Two hardened side plates of a lifting clamp, each 6 mm thick and 31 mm apart, have to be tied together near their top for good. The tie passes through a 10.2 mm hole in each plate, and through a hardened sleeve between them with the same bore, 15 mm outside and 30.8 mm long.

When the crane pulls off-line, the lifting eye leans on the middle of that sleeve with up to 14.7 kN. The tie carries this into both plates. It goes in late, when the mechanism is already in place and the plates are painted, so only the outsides can be reached. Riggers must not be able to undo it. It works outdoors. We need 4,000 a year.

A bolt could be undone, so this is a rivet. It shears at two planes: 14.7 kN / 2 / 78.5 mm² = 94 MPa in a 10 mm shank, which soft steel can bear. Soft is also what the second head needs, because it is formed in place, against finished plates. I use C10C, cold headed at one end as supplied. The hard sleeve takes the eye's contact, so the rivet needn't be hard.

The shank has 0.2 mm of play in the holes, so it slips in past the sleeve. The grip is 31 + 2 x 6 = 43 mm. Both heads are 15 mm across and 3.5 mm high at the middle, with a 2.5 mm rim and a slight dome. The whole rivet is painted, and the second head is touched up after setting.

The model, in CadQuery:

```python
"""Rivet."""

import math

import cadquery as cq

GAP = 31
PLATE_T = 6
RIVET_HEAD_D = 15
RIVET_HEAD_H = 3.5
RIVET_RIM = 2.5  # a cheese head, slightly domed
RIVET_D = 10
RIVET_GRIP = GAP + 2 * PLATE_T
RIVET_DOME_R = ((RIVET_HEAD_D / 2) ** 2 + (RIVET_HEAD_H - RIVET_RIM) ** 2) / (2 * (RIVET_HEAD_H - RIVET_RIM))

top = RIVET_GRIP / 2 + RIVET_HEAD_H
dome_mid = (RIVET_HEAD_D / 4, top - RIVET_DOME_R + math.sqrt(RIVET_DOME_R**2 - (RIVET_HEAD_D / 4) ** 2))

rivet = (
    cq.Workplane("XZ")
    .moveTo(0, 0)
    .lineTo(RIVET_D / 2, 0)
    .lineTo(RIVET_D / 2, RIVET_GRIP / 2)
    .lineTo(RIVET_HEAD_D / 2, RIVET_GRIP / 2)
    .lineTo(RIVET_HEAD_D / 2, RIVET_GRIP / 2 + RIVET_RIM)
    .threePointArc(dome_mid, (0, top))
    .close()
    .revolve(360, (0, 0, 0), (0, 1, 0))
    .mirror("XY", union=True)
)

result = rivet
```
